Close the top of a drone's slide-in battery for good; buyers must not reach the cell. 200,000 a year. Datum: the middle of the case's nose edge, at its rim; distances run back from the nose, heights from the rim.

The ABS case is 27.6 mm wide and 81.6 mm long, with 0.9 mm walls. The cell's top lies 1.4 mm below the rim. A circuit board, 25 mm wide, lies from 1.1 to 17.1 mm back, with its top 3.55 mm down. It rests on ledges and must not lift when a charging plug is pushed in. The nose wall has a notch for that plug, open up to the rim, 9.1 mm wide there and 8.75 mm at the board's top; above the board it must be closed.

As the pack slides home, nose first, two fixed upright blades enter from the nose at 8.5 mm to each side. They are 0.5 mm thick, and end up 5.6 to 10.4 mm back. They reach 2.8 mm below the rim, and each passes the nose wall by a slot 3.3 mm wide, open up to the rim. Two sockets on the board grip them; the sockets' tops lie 0.15 mm below the rim. Fixed rails run 1.15 mm above the rim.

The lid is a flat 1.0 mm plate, which leaves 0.15 mm under the rails. It is ABS like the case, so the two can be welded ultrasonically. That needs no screws and cannot be opened by hand. A flat joint would weld patchily, so a pointed ridge under the lid meets the rim first and melts. It is 0.3 mm tall and 0.35 mm wide, runs along the middle of the case's 0.9 mm walls, and is broken at the notch and the blades' slots. Its section is 0.06 mm², so even if all of it stayed in the joint, it would lift the lid by only 0.07 mm and leave 0.08 mm under the rails.

Two slits, 1.8 mm wide, run in from the nose edge to 11 mm back, just past where the blades stop. They flare to 3.8 mm at the edge to catch a blade that is a little off line. The nose edge is also bevelled on top, so the pack finds its way under the rails.

A rib 8.2 mm wide hangs into the plug's notch and closes it down to the board. Its tip stops 0.1 mm above the board, or 0.17 mm if the whole ridge stays in the joint. Two more ribs do the same at the board's rear, so it cannot lift at either end. Near the tail, two 1.2 mm tongues fit just inside the side walls and locate the lid sideways for welding. Nothing on the lid sets it lengthways, and the rib in the notch has 0.3 mm of play a side at its tip, so the welding nest must line up the lid's edges with the case's.

The model, in build123d:

```python
"""Battery lid. x runs across, y toward the nose, z up.

The middle of the case's nose edge, at its rim, is at (0, 16, -1.2).
"""

from math import atan2, cos, radians, tan
from build123d import *

WALL, STOUT_WALL = 0.9, 1.0
DRAFT = 2.0                 # outer walls
RIB_DRAFT = 0.6             # ribs, bosses and cores
STOUT_RIB = 1.25
CASE_HALF, CASE_FRONT, CASE_REAR, CASE_RAKE = 13.8, 16.0, -61.2, 4.4
CASE_TOP = -0.2
CASE_SEAM = CASE_TOP - STOUT_WALL
CASE_LEAD_IN = 0.8
CELL_BAY = (-45.8, -2.1)
PACK_BOARD_Z = -4.75
CONTACT_X = 8.5
CONTACT_Y = 8.0
CONTACT_W = 4.8
WELD_H, WELD_W, WELD_TIP = 0.3, 0.35, 0.05      # ridge that melts in welding: height, width at its root and at its tip


def lean(height, angle=DRAFT):
    return abs(height) * tan(radians(angle))


def both_sides(half):
    """The whole outline from its right half."""
    return [*half, *[(-x, y, r) for x, y, r in reversed(half) if x]]


def oblong(x0, x1, y0, y1, r=0.0):
    (x0, x1), (y0, y1) = sorted((x0, x1)), sorted((y0, y1))
    return [(x0, y0, r), (x1, y0, r), (x1, y1, r), (x0, y1, r)]


def placed(corners, place):
    return [(*tuple((place * Pos(x, y)).position)[:2], r) for x, y, r in corners]


def sketch(corners, z=0.0, inset=0.0):
    """A face at height z through corners (x, y, radius), drawn in by inset."""
    if sum(a[0] * b[1] - a[1] * b[0] for a, b in zip(corners, [*corners[1:], corners[0]])) < 0:
        corners = corners[::-1]
    points, bends, edges = [Vector(x, y, z) for x, y, _ in corners], [], []
    for k, (point, (_, _, r)) in enumerate(zip(points, corners)):
        a, b = (point - points[k - 1]).normalized(), (points[(k + 1) % len(points)] - point).normalized()
        turn = atan2(a.cross(b).Z, a.dot(b))
        point = point + Vector(-a.Y - b.Y, a.X + b.X) * (inset / (1 + a.dot(b)))
        r = r and max(r - inset if turn > 0 else r + inset, 0.2)
        run = r * tan(abs(turn) / 2)
        bends.append((point - a * run, point + (b - a).normalized() * (r / cos(turn / 2) - r), point + b * run))
    for (start, middle, end), following in zip(bends, [*bends[1:], bends[0]]):
        if (end - start).length > 1e-6:
            edges.append(Edge.make_three_point_arc(start, middle, end))
        if (following[0] - end).length > 1e-6:
            edges.append(Edge.make_line(end, following[0]))
    return Face(Wire(edges))


def stepped(corners, *levels, mode=Mode.ADD):
    """One outline lofted through levels (z, inset): a drafted wall with its bevels."""
    return loft([sketch(corners, z, inset) for z, inset in levels], ruled=True, mode=mode)


def pad(corners, z0, z1, draft=RIB_DRAFT, inset=0.0, mode=Mode.ADD):
    """An outline drawn from z0 to z1, narrowing toward z1."""
    if not draft:
        return extrude(sketch(corners, z0, inset), z1 - z0, dir=(0, 0, 1), mode=mode)
    return stepped(corners, (z0, inset), (z1, inset + lean(z1 - z0, draft)), mode=mode)


def rib(corners, root, tip, mode=Mode.ADD):
    """A drafted rib that has its outline's size at the tip."""
    return pad(corners, root, tip, inset=-lean(tip - root, RIB_DRAFT), mode=mode)


rear, hold = CASE_REAR - CASE_RAKE, PACK_BOARD_Z + 0.1
with BuildPart() as lid:
    stepped(oblong(-CASE_HALF, CASE_HALF, rear, CASE_FRONT, 1.5), (CASE_SEAM, 0), (CASE_TOP - 0.12, 0.02), (CASE_TOP, 0.15))
    split(bisect_by=Plane((0, CASE_FRONT - CASE_LEAD_IN, CASE_TOP), z_dir=(0, 1, 0.9)), keep=Keep.BOTTOM)
    rib(oblong(-4.1, 4.1, CASE_FRONT - 0.5 - STOUT_RIB, CASE_FRONT - 0.5), CASE_SEAM, hold)     # closes the notch over the charging socket, and holds the board down
    for side in (1, -1):
        # tongues that locate the lid sideways for welding, a rib on the board's rear edge, and the flared slit by which a contact reaches its socket
        pad(oblong(side * (CASE_HALF - 1 - STOUT_RIB), side * (CASE_HALF - 1), CELL_BAY[0] - 12, CELL_BAY[0] - 2), CASE_SEAM, CASE_SEAM - 1.2, 0)
        rib(oblong(side * 4.5, side * 7, CELL_BAY[1] + 1.3, CELL_BAY[1] + 1.3 + STOUT_RIB), CASE_SEAM, hold)
        slit = [(0.9, CONTACT_Y - CONTACT_W / 2 - 0.6, 0.6), (0.9, CASE_FRONT - 3.5, 0), (2.2, CASE_FRONT + 1, 0)]
        pad(placed(both_sides(slit), Pos(side * CONTACT_X, 0)), CASE_SEAM, CASE_TOP, 0, mode=Mode.SUBTRACT)
    with BuildPart():       # the welding ridge, along the middle of the case's walls
        rim = oblong(-CASE_HALF, CASE_HALF, rear, CASE_FRONT, 1.5)
        stepped(rim, (CASE_SEAM, (WALL - WELD_W) / 2), (CASE_SEAM - WELD_H, (WALL - WELD_TIP) / 2))
        stepped(rim, (CASE_SEAM, (WALL + WELD_W) / 2), (CASE_SEAM - WELD_H, (WALL + WELD_TIP) / 2), mode=Mode.SUBTRACT)
        for x, half in ((0, 4.8), (CONTACT_X, 2), (-CONTACT_X, 2)):     # broken at the notch and the blades' slots
            pad(oblong(x - half, x + half, CASE_FRONT - 1, CASE_FRONT), CASE_SEAM - 1, CASE_SEAM + 1, 0, mode=Mode.SUBTRACT)

result = lid.part
```
